A push rod bends a robot's thumb. Its eye has a 3 mm bore and is 1.8 mm thick. Design the pin that joins this eye to the hollow aluminium thumb piece round it.

- The eye lies in the piece's middle plane and rocks on the pin through some degrees.
- Far wall: a reamed 3 mm hole, with a seat for a head 7.3 mm from the middle plane. The outer surface is about 1 mm above that seat, and less toward the thumb's back.
- Near wall: from 6.2 to 8.3 mm on the other side of the middle plane, at the pin's axis. It curves in toward the thumb's back: 1.3 mm that way, its inner face is at 5.6 mm.
- Another pin passes through both walls 4.2 mm away. It has a head with flats 4 mm apart in the far wall, and a 4.6 mm round screw seat in the near one.
- Rod force: up to 180 N.
- The pin goes in from the far side and has to stay without a screw.

Yearly need: 2,000.

The neighbouring pin leaves little wall, so this one is stepped. In the near wall a 3 mm hole would come within 0.4 mm of the neighbour's screw seat. A tip 1.5 mm thick leaves about 1.1 mm.

That tip carries roughly half the rod's force. With 87 N acting 1.8 mm beyond the shoulder, its bending stress is about 500 MPa. I therefore turn the pin from 420 stainless, harden it and grind it, which also suits the rocking eye.

The thick part is 12.7 mm long and runs with 0.03 mm of play in the eye. Just under the head, a land 1.6 mm long is 0.025 mm oversize and presses into the far wall; it replaces a screw. The head is only 3.7 mm across, so that it passes the neighbour's flats, and 0.7 mm high, so that it hardly stands out of the rounded surface. The tip is 2.8 mm long and ends almost flush with the near wall.

The curved near wall sets where the shoulder lies. With a thick part of 13 mm it would reach 5.7 mm from the middle plane, where the wall is already at 5.6 mm beside its edge, so it would strike about 0.08 mm before the head seats. At 12.7 mm it clears the wall by 0.2 mm. The tip is 0.3 mm longer for that, which raises its bending stress from about 420 MPa to 500 MPa, still far below the yield of hardened 420.

CAD program (build123d, mm):

```python
"""Bend pin."""

import cmath
import math
from build123d import *

PITCH = {1.2: 0.25, 1.6: 0.35, 2: 0.4, 2.5: 0.45, 3: 0.5, 4: 0.7, 5: 0.8, 8: 0.5}  # M8 is a fine thread
PIVOT_D = 3
HEAD_H = 0.7
RUN_PLAY = 0.03
PRESS = 0.025
BEND_HEAD_D = 3.7
BEND_PIN_L, BEND_PIN_TIP = 15.5, (1.5, 2.8)  # the pin ends in a thin tip, so thick and long, flush with the near wall; its shoulder clears the wall's curve


def unit(way):
    return way / abs(way)


def xy(point):
    return point.real, point.imag


def outline(points):
    """A face through corners (x, y) or (x, y, radius)."""
    corners = []
    for before, here, after in zip([points[-1], *points[:-1]], points, [*points[1:], points[0]]):
        p, r = complex(*here[:2]), here[2] if len(here) > 2 else 0
        u, v = unit(complex(*before[:2]) - p), unit(complex(*after[:2]) - p)
        half = abs(cmath.phase(v / u)) / 2
        corners.append([p + u * r / math.tan(half), p + unit(u + v) * r * (1 / math.sin(half) - 1), p + v * r / math.tan(half)] if r else [p])
    edges = []
    for here, after in zip(corners, [*corners[1:], corners[0]]):
        if len(here) == 3:
            edges.append(Edge.make_three_point_arc(*map(xy, here)))
        edges.append(Edge.make_line(xy(here[-1]), xy(after[0])))
    face = Face(Wire(edges))
    return face if face.normal_at().Z > 0 else -face


def drilled(bores):
    """What the holes take away. A tap has two pitches of core hole under it."""
    solids = []
    for kind, d, at, way, depth in bores:
        mouth = Plane(at, z_dir=way)
        solids.append(Solid.make_cone(d / 2, d / 2 - depth, depth, mouth) if kind == "sink" else Solid.make_cylinder(d / 2, depth, mouth))
        if kind == "tap":
            solids.append(Solid.make_cylinder((d - PITCH[d]) / 2, depth + 2 * PITCH[d], mouth))
    return solids


def pin_profile(head_d, d, length, land=0):
    """Radius and z from the tip to the head, which bears on z = 0. A land under the head is pressed in; the rest runs."""
    run, tight = (d - RUN_PLAY) / 2, (d + PRESS) / 2
    neck = [(run, -land - 0.2), (tight, -land), (tight, 0)] if land else [(run, 0)]
    return [(run - 0.2, -length), (run, 0.3 - length), *neck, (head_d / 2, 0), (head_d / 2, HEAD_H - 0.15), (head_d / 2 - 0.15, HEAD_H)]


BEND_PIN_SHOULDER = BEND_PIN_L - BEND_PIN_TIP[1]
BEND_PIN_PROFILE = [*pin_profile(BEND_HEAD_D, BEND_PIN_TIP[0], BEND_PIN_L)[:2], ((BEND_PIN_TIP[0] - RUN_PLAY) / 2, -BEND_PIN_SHOULDER),
                    *pin_profile(BEND_HEAD_D, PIVOT_D, BEND_PIN_SHOULDER, 1.6)]
profile = BEND_PIN_PROFILE
bores = ()
flats = None

with BuildPart() as part:
    with BuildSketch(Plane.XZ):
        add(outline([(0, profile[0][1]), *profile, (0, HEAD_H)]))
    revolve(axis=Axis.Z)
    if flats:
        Box(10, flats, 60, mode=Mode.INTERSECT)
    for hole in drilled(bores):
        add(hole, mode=Mode.SUBTRACT)

result = part.part
```
